- Takes torque from the first-stage carrier of a planetary reducer and drives the second stage's planets.
- Zero height is the carrier's upper face.
- Carrier, below zero: 3 mm thick, with a through socket of 17 tooth spaces, module 0.7, 12.28 mm across at the outside and 11 mm at the inside. The two never come apart in use.
- Planets, above zero: three, from 0.2 to 6.2 mm, at 11 mm radius; 14 teeth, module 0.7, 20°, shift +0.25.
- The output carrier's face is at 6.4 mm. The first carrier floats axially and must not pinch the planets.
- A 5 mm motor shaft may come up the middle as far as 5.1 mm.
- Ratio: 3.706 with a 46-tooth ring.
- Torque up to 3.3 N m, reversing; greased.
- 4,000 a year.

The ratio gives 46 / 2.706 = 17 teeth, the same number as the socket. So one pass of the hob cuts gear and spline together, over the full 9.1 mm.

The lower 2.9 mm is then ground down to 12.3 mm over the tips. It presses into the socket with 0.02 mm of interference and stays 0.1 mm inside the carrier. The full teeth above, 13.3 mm across, form the shoulder that stops it. A 12 mm relief, 0.6 mm wide, gives the wheel its run-out. At 3.3 N m each of the 17 spline teeth carries about 34 N, or some 26 MPa on its flank.

Above the shoulder the gear is 6.2 mm long. If the carrier rises, the sun's end meets the output carrier while the 6 mm planets still have 0.2 mm of room.

The steel is 16MnCr5, case-hardened for the flanks. A 6 mm bore takes the hobbing arbor and clears the motor shaft by 0.5 mm all round.

CAD program (CadQuery, mm):

```python
"""Second sun. Origin in the end of the spline."""

import math
import cadquery as cq

LEAD_IN = 0.3  # chamfer at the ends of the teeth, the spline and the bore
MODULE, PRESSURE_ANGLE = 0.7, 20
SUN_TEETH = 17
THINNING = 0.05  # off every tooth; the output has 0.9 degrees of backlash
ROOT_FILLET = 0.25
OUTPUT_PLANET_W = 6
MIDDLE_CARRIER_H = 3
SUN_BORE = 6  # takes the hobbing arbor, and clears the end of a long motor shaft
SPLINE_D = 12.3  # the second sun's teeth, ground down behind a shoulder
SPLINE_RELIEF_D, SPLINE_RELIEF_W = 12, 0.6  # run-out for the grinding wheel
SPLINE_SUNK = 0.1  # its end stays inside the carrier
PLAY = 0.2
SUN_TIP_D = MODULE * (SUN_TEETH + 2)
SUN_W = OUTPUT_PLANET_W + PLAY  # its end meets the output carrier before the planets can be pinched
SPLINE_L = MIDDLE_CARRIER_H - SPLINE_SUNK


def polar(radius, angle):
    return radius * math.cos(math.radians(angle)), radius * math.sin(math.radians(angle))


def involute_outline(teeth, inner_r, outer_r, thinning, fillet_r):
    """Spur teeth with filleted roots and the first tooth on +x; the roots reach below the base circle."""
    alpha = math.radians(PRESSURE_ANGLE)
    base_r = MODULE * teeth / 2 * math.cos(alpha)
    half_at_base = (math.pi / 2 - thinning / MODULE) / teeth + math.tan(alpha) - alpha
    last = math.sqrt((outer_r / base_r) ** 2 - 1)
    rolls = [last * (k / 5) ** 0.75 for k in range(6)]
    flank = [(base_r * math.hypot(1, t), math.degrees(half_at_base - t + math.atan(t))) for t in rolls]
    foot, head, pitch = flank[0][1], flank[-1][1], 360 / teeth

    # where the root fillets touch the flanks and the root circle
    fillet_top_r = math.sqrt((inner_r + fillet_r) ** 2 - fillet_r**2)
    root = foot + math.degrees(math.asin(fillet_r / (inner_r + fillet_r)))

    outline = cq.Workplane("XY").moveTo(*polar(outer_r, -head))
    for k in range(teeth):  # one pitch, with both corners of a root inside it
        at, after = k * pitch, (k + 1) * pitch
        outline = (
            outline.threePointArc(polar(outer_r, at), polar(outer_r, at + head))
            .spline([polar(r, at + half) for r, half in flank[-2::-1]], includeCurrent=True)
            .lineTo(*polar(fillet_top_r, at + foot))
            .tangentArcPoint(polar(inner_r, at + root), relative=False)
            .threePointArc(polar(inner_r, at + pitch / 2), polar(inner_r, after - root))
            .tangentArcPoint(polar(fillet_top_r, after - foot), relative=False)
            .lineTo(*polar(base_r, after - foot))
            .spline([polar(r, after - half) for r, half in flank[1:]], includeCurrent=True)
        )
    return outline.close()


def gear_outline(teeth):
    return involute_outline(teeth, MODULE * (teeth / 2 - 1.25), MODULE * (teeth / 2 + 1), THINNING, ROOT_FILLET)


width = SPLINE_L + SUN_W
gear = gear_outline(SUN_TEETH).extrude(width)

# the turned shape: chamfered bore, ground spline, relief, shoulder and chamfered tips
blank = (
    cq.Workplane("XZ")
    .polyline(
        [
            (SUN_BORE / 2 + LEAD_IN, 0),
            (SPLINE_D / 2 - LEAD_IN, 0),
            (SPLINE_D / 2, LEAD_IN),
            (SPLINE_D / 2, SPLINE_L - SPLINE_RELIEF_W),
            (SPLINE_RELIEF_D / 2, SPLINE_L - SPLINE_RELIEF_W),
            (SPLINE_RELIEF_D / 2, SPLINE_L),
            (SUN_TIP_D / 2 + LEAD_IN, SPLINE_L),
            (SUN_TIP_D / 2 + LEAD_IN, width - 2 * LEAD_IN),
            (SUN_TIP_D / 2 - LEAD_IN, width),
            (SUN_BORE / 2 + LEAD_IN, width),
            (SUN_BORE / 2, width - LEAD_IN),
            (SUN_BORE / 2, LEAD_IN),
        ]
    )
    .close()
    .revolve(360, (0, 0, 0), (0, 1, 0))
)

result = gear.intersect(blank, clean=True)
```
